An exercise bike's seat slides in a guide and is locked by a cam that presses rubber against the slide from below. We need the stiff pad that spreads the cam's force. The stack uses two of one part, with an 8 mm rubber cushion between them, so 40,000 a year.

Heights run down from the slide's underside. The upper pad's top face is at 2.8 mm when locked, under a glued rubber lining. It sits in a window of the guide, 30.6 mm along the slide and 72.6 mm across, with 5 mm corners; the guide's wall lies at 2.3 to 5.3 mm.

The cam, 40 mm wide, presses the middle of the lower pad with 1.6 kN. When open, a lip on it, 4 mm tall, stops against that pad's long edge, 15.2 mm from the cam's axis. The rider's push puts 650 N along the slide. Dry indoor use.

The pad must stay flat while a 40 mm cam pushes on a rubber face 72 mm wide. I blank it from 4 mm S235 strip, tumble off the burrs and zinc plate it; it needs no other work.

It measures 30 x 72 mm with 5 mm corners, which leaves 0.3 mm all round in the window. Each end overhangs the cam by 16 mm. With 1,600 / 72 = 22 N per millimetre, that bends the plate with 2.8 N m, or 36 MPa on a 30 x 4 mm section.

The 4 mm thickness also gives the cam's lip a full edge to stop against. In the window, the upper pad overlaps the guide's wall by 2.5 mm when locked, so the 650 N goes from edge to edge, at about 4 MPa, and the cushion doesn't have to carry it in shear. The pad has no top or bottom, so one part serves both places.

CAD program (CadQuery, mm):

```python
"""Lock pad: x runs along the slide, y across it, z up from the pad's own lower face."""

import cadquery as cq

PAD_T = 4
PAD_LONG = 30
PAD_W = 72
PAD_CORNER = 5

result = (
    cq.Workplane("XY")
    .rect(PAD_LONG, PAD_W)
    .extrude(PAD_T)
    .edges("|Z")
    .fillet(PAD_CORNER)
)
```
